The inner end of a toy's mainspring is held by this hub, which also carries the main gear. z is measured along the axis from the frame's middle plane.

- Shaft: 2.5 mm square, turning with the hub. After fitting, the shaft is staked into lugs 0.3 high and 0.35 long against both ends of the hub; nothing may stand past z 4.4, where a plate turns with it.
- Frame wall: z −6.8 to −7.3, with a 4.2 mm hole in which the hub turns.
- Spring strip: 6 × 0.2 mm, z −6.6 to −0.6. Its innermost coil is 10.0 mm across inside. It ends in a hook of 0.9 mm centre-line radius, bent 110 degrees, with a 0.7 mm straight tip.
- The coils must not wander toward the gear.
- Main gear: 5.3 mm bore, z 0.9 to 4.3, turning on the hub only during winding.
- Torque: 68 N mm. Oiled, indoors.
- Quantity: 60,000 yearly.

Drum, flange, journal and gear seat in one piece suit zinc die casting, parted at the flange. The hole is drilled and broached to 2.54 mm square, so the hub slides onto the shaft.

The drum is 9.8 mm across at the flange and so fits inside the free coil. At that radius the strip pulls with at most 68 / 4.9 = 14 N. A 1.0 mm slot follows the hook through its 110 degrees, and its rake lets the pull draw the hook in. An arc-shaped pocket 4.5 mm deep cores out the thick drum.

A flange 13 mm across and 1.0 mm thick guides the inner coils away from the gear. Beyond it stands the 5.2 mm gear seat, with 0.1 mm of play. A recess 0.6 mm deep in its end hides the lugs below the turning plate. The far journal is 4.1 mm and ends at z −8.0, outside the wall, where the other lugs bear on it.

The part in FreeCAD (millimetres):

```python
"""Spring hub. Far journal, spring drum with its slot, flange, and the seat on which the main gear turns."""

import FreeCAD as App
import Part
from FreeCAD import Vector
from math import atan2, cos, degrees, radians, sin, tan


def polar(radius, angle, about=(0, 0)):
    return (about[0] + radius * cos(radians(angle)), about[1] + radius * sin(radians(angle)))


SHEET = 0.5
WALL_OUT = 7.3
WALL_IN = WALL_OUT - SHEET
END_PLAY = 0.2
INSIDE = WALL_IN - END_PLAY  # where sleeves and shoulders end
CAST_DRAFT = 1.0
LEAD_IN = 0.2
ROOT_R = 0.3  # at the foot of a moulded sleeve
ARBOR_SQUARE = 2.5
ARBOR_R = 0.5
STRIP_T = 0.2
HOOK_R = 0.9
SEATED = 0.02  # play where the strip lies on a face
INNER_HOOK_AT, INNER_HOOK_ANGLE, INNER_HOOK_L = -80, 110, 0.7  # raked so that the pull draws it into the hub
JOURNAL_D, JOURNAL_END = 4.1, 8.0
DRUM_D, DRUM_TO = 9.8, -0.3  # the strip lies solid on it before it reaches its proof stress
POCKET_R, POCKET_W, POCKET_DEPTH, POCKET_AT, POCKET_ARC = 3.2, 1.5, 4.5, 90, 210  # cores the drum out
HUB_FLANGE_D, HUB_FLANGE_T = 13, 1.0
SLOT_W = 1.0
SQUARE_PLAY, STAKE_RECESS_D, STAKE_RECESS_H = 0.04, 3.8, 0.6  # the hub slides on the arbor
SEAT_D = 5.2
PAWL_Z = (4.4, 6.2)
AXIS = Vector(0, 0, 1)


def arc(centre, radius, start, end, z):
    points = [Vector(*polar(radius, a, centre), z) for a in (start, (start + end) / 2, end)]
    return Part.Arc(*points).toShape()


def lines(points, z):
    return [Part.makeLine(Vector(*p, z), Vector(*q, z)) for p, q in zip(points, points[1:])]


def half_section(outline):
    """A face of (radius, height) corners, to be revolved about a shaft."""
    points = [Vector(r, 0, z) for r, z in outline]
    return Part.Face(Part.makePolygon(points + points[:1]))


def turned(section):
    return section.revolve(Vector(0, 0, 0), AXIS, 360)


def sleeve(diameter, root, end, draft, blend=0.0, lead_in=0.0):
    """The half section of a round sleeve that tapers from its root, with a blend at its foot or a lead-in at its end."""
    r, side = diameter / 2, 1 if end > root else -1
    tip_r = r - abs(end - root) * tan(radians(draft))
    foot = [(r + blend, root), (r + 0.3 * blend, root + side * 0.3 * blend), (r, root + side * blend)] if blend else [(r, root)]
    tip = [(tip_r, end - side * lead_in), (tip_r - lead_in / 2, end)] if lead_in else [(tip_r, end)]
    return half_section([(0, root), *foot, *tip, (0, end)])


FLANGE_TO = DRUM_TO + HUB_FLANGE_T
NOSE_R = HOOK_R - STRIP_T / 2 - SEATED  # the edge of the hub's slot, round which the inner hook lies
STAKE_FLOOR = PAWL_Z[0] - STAKE_RECESS_H
broached = True

drum_r, recess_r = DRUM_D / 2, STAKE_RECESS_D / 2

# The slot's centre line bends round the nose, then runs straight into the drum
nose = polar(drum_r - NOSE_R, INNER_HOOK_AT)
bend_r = NOSE_R + SLOT_W / 2
across = INNER_HOOK_AT - INNER_HOOK_ANGLE


def along(radius, length):
    """A point beside the straight of the slot, at a distance from the nose's centre and from the end of the bend."""
    return polar(length, across - 90, polar(radius, across, nose))


def drum_section(z):
    """The drum with its nose, and the slot open only on the nose's side."""
    inset = (DRUM_TO - z) * tan(radians(CAST_DRAFT))
    middle = along(bend_r, INNER_HOOK_L / 2)
    mouth = degrees(atan2(middle[1], middle[0]))
    inner_r = NOSE_R - inset
    return Part.Wire([
        arc((0, 0), drum_r - inset, INNER_HOOK_AT, mouth + 360, z),
        *lines([polar(drum_r - inset, mouth), middle, along(inner_r, INNER_HOOK_L / 2), along(inner_r, 0)], z),
        arc(nose, inner_r, across, INNER_HOOK_AT, z),
    ])


def slot_section(z):
    """The rest of the slot: its outer wall and its round end."""
    inset = (DRUM_TO - z) * tan(radians(CAST_DRAFT))
    inner_r, outer_r = NOSE_R - inset, NOSE_R + SLOT_W + inset
    mouth = across + 70  # outside the drum
    back = 0.3 * INNER_HOOK_L
    return Part.Wire([
        arc(nose, outer_r, mouth, across, z),
        *lines([along(outer_r, 0), along(outer_r, INNER_HOOK_L)], z),
        arc(along(bend_r, INNER_HOOK_L), SLOT_W / 2 + inset, across, across - 180, z),
        *lines([along(inner_r, INNER_HOOK_L), along(inner_r, back), along(NOSE_R + 0.25, back),
                polar(bend_r, mouth, nose), polar(outer_r, mouth, nose)], z),
    ])


def pocket_section(z):
    """An arc-shaped slot that narrows with its depth."""
    r = POCKET_W / 2 - (z + INSIDE) * tan(radians(2 * CAST_DRAFT))
    start, end = POCKET_AT - POCKET_ARC / 2, POCKET_AT + POCKET_ARC / 2
    return Part.Wire([
        arc((0, 0), POCKET_R + r, start, end, z),
        arc(polar(POCKET_R, end), r, end, end + 180, z),
        arc((0, 0), POCKET_R - r, end, start, z),
        arc(polar(POCKET_R, start), r, start - 180, start, z),
    ])


# Drum and slot
hub = Part.makeLoft([drum_section(DRUM_TO), drum_section(-INSIDE)], True, True)
hub = hub.cut(Part.makeLoft([slot_section(DRUM_TO + 1), slot_section(-INSIDE - 1)], True, True)).removeSplitter()

# Lead-in at the drum's end, with the seam of the cone in the slot
lead = turned(half_section([(drum_r - 2 * LEAD_IN, -INSIDE), (drum_r, -INSIDE), (drum_r, 3 * LEAD_IN - INSIDE)]))
lead.rotate(Vector(0, 0, 0), AXIS, -90)
hub = hub.cut(lead)

# Pocket
hub = hub.cut(Part.makeLoft([pocket_section(-INSIDE), pocket_section(POCKET_DEPTH - INSIDE)], True, True))

# Journal, flange and seat
hub = hub.fuse(turned(sleeve(JOURNAL_D, -INSIDE, -JOURNAL_END, CAST_DRAFT, lead_in=2 * LEAD_IN)))
hub = hub.fuse(turned(sleeve(HUB_FLANGE_D, DRUM_TO, FLANGE_TO, CAST_DRAFT)))
hub = hub.fuse(turned(sleeve(SEAT_D, FLANGE_TO, PAWL_Z[0], CAST_DRAFT, blend=ROOT_R, lead_in=2 * LEAD_IN)))
hub = hub.removeSplitter()

# Stake recess
hub = hub.cut(turned(half_section([(0, STAKE_FLOOR), (recess_r - LEAD_IN, STAKE_FLOOR), (recess_r, PAWL_Z[0]), (0, PAWL_Z[0])])))

if broached:
    side = ARBOR_SQUARE + SQUARE_PLAY
    square = Part.makeBox(side, side, JOURNAL_END + PAWL_Z[0], Vector(-side / 2, -side / 2, -JOURNAL_END))
    corners = [e for e in square.Edges if e.BoundBox.ZLength > side * 2]
    hub = hub.cut(square.makeFillet(ARBOR_R + SQUARE_PLAY / 2, corners))

result = hub.removeSplitter()
Part.show(result)
```
